When a drone's battery is pushed home, its plug meets a fixed socket. This part holds the socket against the push.

Datum: the floor's top, on the centreline, under the socket's mounting face. Forward is away from the battery.

- Socket: two M3 threads 10 mm each side, 37 mm up, screwed from the front.
- Push: 60 N forward at 37 mm height, at every battery change.
- Floor: two holes for M3 screws from below, 14 mm each side, 15 mm forward.
- Shelf above: underside at 77 mm, 1.5 mm thick, with a cross slot 60 mm long and 7.5 mm wide, its middle 3.5 mm forward.
- Service: socket and holder lift out upward through a hatch 44 mm wide, from 43 mm forward to 31 mm aft. The slot crosses it.
- Must insulate. 60 a year.

On the floor screws alone, the push would bend the holder's foot by 60 N x 37 mm = 2.2 N·m. The shelf's slot offers a second support, so I use it. It takes 60 x 37/78 = 28 N, and the wall's moment falls to about 1.2 N·m. The wall is 4 mm thick, and 33 mm of its width is left beside the socket's screw holes. That makes 13 MPa, without counting the rib in front.

PA12 carries this, insulates, and can be sintered with foot, rib and bar in one.

The bar on top is 52 mm wide and 7 mm deep. It has 0.25 mm of play each way in the slot and reaches 4 mm past each side of the hatch to bear on the shelf. Wall and foot are 40 mm wide, so everything lifts out. The bar's lower long edges are chamfered 1 mm to find the slot. The foot holds two heat-set inserts for the floor screws.

The part in OpenSCAD (millimetres):

```openscad
/*
Socket holder. Holds the battery socket against the push of the pack: screwed to the floor, and caught in the shelf at its top.

Drawn in its place in the drone: the datum lies at (0, -182, 209), forward is -y and up is +z.
*/

$fn = 96;
eps = 0.01;

BELLY_Z = 208;
SIDES = [1, -1];
CLEAR_3 = 3.4;  // clearance hole for a size 3 screw
INSERT_D = 4;
INSERT_HOLE = 5.5;
BOSS_D = 8;
KEEL_T = 1;
KEEL_TOP = 286;
FLOOR_Z = BELLY_Z + KEEL_T;
SHELF_T = 1.5;
SHELF_Z = KEEL_TOP + SHELF_T;
BATTERY_SIZE = [66, 240, 60];
BATTERY_Y = -40;
BATTERY_FRONT = BATTERY_Y - BATTERY_SIZE[1] / 2;
PLUG_Z = 246;
SOCKET_SIZE = [32, 22, 20];
HOLDER_T = 4;
HOLDER_W = 40;
HOLDER_FOOT = 20;
SOCKET_SCREW_X = 10;
HOLDER_SCREW_X = 14;
HOLDER_Y = BATTERY_FRONT - SOCKET_SIZE[1];
HOLDER_BAR = [52, 7, 9];
BAR_CHAMFER = 1;
LUG_H = 7;
LUG_FILLET = 2;

HOLDER_SCREWS = [for (s = SIDES) [s * HOLDER_SCREW_X, HOLDER_Y - HOLDER_FOOT + BOSS_D / 2 + 1]];

top = SHELF_Z + 2.5;

// A profile of (y, z) points, extruded along x about the middle.
module across(width, points) {
    rotate([90, 0, 90])
        linear_extrude(width, center = true)
            polygon(points);
}

module plate_and_foot() {
    across(HOLDER_W, concat(
        [[HOLDER_Y, FLOOR_Z], [HOLDER_Y, top], [HOLDER_Y - HOLDER_T, top]],
        [for (i = [0 : 24])
            [HOLDER_Y - HOLDER_T - LUG_FILLET + LUG_FILLET * cos(i * 90 / 24),
             FLOOR_Z + LUG_H + LUG_FILLET - LUG_FILLET * sin(i * 90 / 24)]],
        [[HOLDER_Y - HOLDER_FOOT, FLOOR_Z + LUG_H], [HOLDER_Y - HOLDER_FOOT, FLOOR_Z]]
    ));
}

module rib() {
    across(HOLDER_T, [
        [HOLDER_Y, FLOOR_Z],
        [HOLDER_Y, top],
        [HOLDER_Y - HOLDER_BAR[1], top],
        [HOLDER_Y - HOLDER_FOOT, FLOOR_Z + LUG_H]
    ]);
}

module bar() {
    front = HOLDER_Y - HOLDER_BAR[1];
    bottom = top - HOLDER_BAR[2];
    across(HOLDER_BAR[0], [
        [HOLDER_Y, top],
        [front, top],
        [front, bottom + BAR_CHAMFER],
        [front + BAR_CHAMFER, bottom],
        [HOLDER_Y - BAR_CHAMFER, bottom],
        [HOLDER_Y, bottom + BAR_CHAMFER]
    ]);
}

difference() {
    union() {
        plate_and_foot();
        rib();
        bar();
    }

    // socket screws
    for (s = SIDES)
        translate([s * SOCKET_SCREW_X, HOLDER_Y + eps, PLUG_Z])
            rotate([90, 0, 0])
                cylinder(d = CLEAR_3, h = HOLDER_T + 2 * eps);

    // inserts for the floor screws
    for (p = HOLDER_SCREWS)
        translate([p[0], p[1], FLOOR_Z - eps])
            cylinder(d = INSERT_D, h = INSERT_HOLE + eps);
}
```
